Between a lathe's sliding door and its fixed front panel stands a post that also lets the control station's hinge through. This job is the skin of its upper part.

X runs right from the post's left side, Y back from its front face, Z up from the floor.
- Two upright ribs, 3 thick, at X 0 to 3 and 122 to 125. Their front edges pass through Y 2 up to Z 2158, then Y 146, Z 2359, then Y 867, Z 2418. The skin is welded to them.
- The lower skin ends at Z 877, flush with the front face.
- The roof's front lip is at Y 875.
- Hinge tongue, coming forward through the post: X 68 to 102, Z 1054 to 1200.
- Cable way, 30 across: X 89, Z 1256.
- Visible face; coolant and hands on it. 40 a year.

The ribs carry the hinge's load, so the skin only has to close the post and look straight. That suits 2 mm DC01, laser-cut, folded, welded on and powder-coated.

A single strip 125 mm wide covers front, slope and top with two bends, so no seam shows above the lower skin. It starts at Z 879, leaving a 2 mm joint there that takes up the length tolerance of both pieces. At the top it stops 4 mm short of the roof's lip.

One rectangular opening, X 30 to 117 and Z 950 to 1287, serves both the hinge tongue and the cables. Two separate holes would leave a narrow bridge between them and would have to line up with the welded hinge. The strips left beside the opening are 30 and 8 mm wide, and the ribs stand right behind them.

CAD program (FreeCAD, mm):

```python
"""Door post, in the machine's frame: the post's left side is at X 215 and its front face at Y -725; Z is up from the floor."""

import FreeCAD as App
import Part
from FreeCAD import Vector

SHEET = 2
ROOF_Z = 2420
ROOF_LIP_Y = 150
POST_Y = -725
POST_X = (215, 340)
POST_SKIN = [(-565, 550), (POST_Y, 783), (POST_Y, 2159), (-580, 2361), (ROOF_LIP_Y - 4, ROOF_Z)]
POST_SEAM_Z = 878
ARM_Z = (956, 1055, 1280)


def inset(line, by):
    """The parallel of an open line, to its right."""
    normals = [Vector(b[1] - a[1], a[0] - b[0], 0).normalize() for a, b in zip(line, line[1:])]
    shifts = [(m + n) * (by / (1 + m.dot(n))) for m, n in zip([normals[0], *normals], [*normals, normals[-1]])]
    return [(p[0] + s.x, p[1] + s.y) for p, s in zip(line, shifts)]


def round_bends(shape, corners, radius):
    """Fillets the edges along X at the given (y, z) corners."""
    middles = [Vector(sum(POST_X) / 2, y, z) for y, z in corners]
    edges = [e for e in shape.Edges if any(e.CenterOfMass.distanceToPoint(m) < 0.01 for m in middles)]
    return shape.makeFillet(radius, edges)


# Sheet folded along the skin line, with an inside radius of one thickness
outer = [(POST_Y, POST_SEAM_Z + 1), *POST_SKIN[2:]]
inner = inset(outer, SHEET)
points = [Vector(POST_X[0], y, z) for y, z in [*outer, *reversed(inner)]]
profile = Part.Face(Part.makePolygon([*points, points[0]]))
post = profile.extrude(Vector(POST_X[1] - POST_X[0], 0, 0))
post = round_bends(post, outer[1:-1], 2 * SHEET)
post = round_bends(post, inner[1:-1], SHEET)

opening = Part.makeBox(
    POST_X[1] - 8 - 245,
    10,
    (ARM_Z[2] + 7) - (ARM_Z[0] - 6),
    Vector(245, POST_Y - 5, ARM_Z[0] - 6),
)
post = post.cut(opening)

result = post
Part.show(result)
```
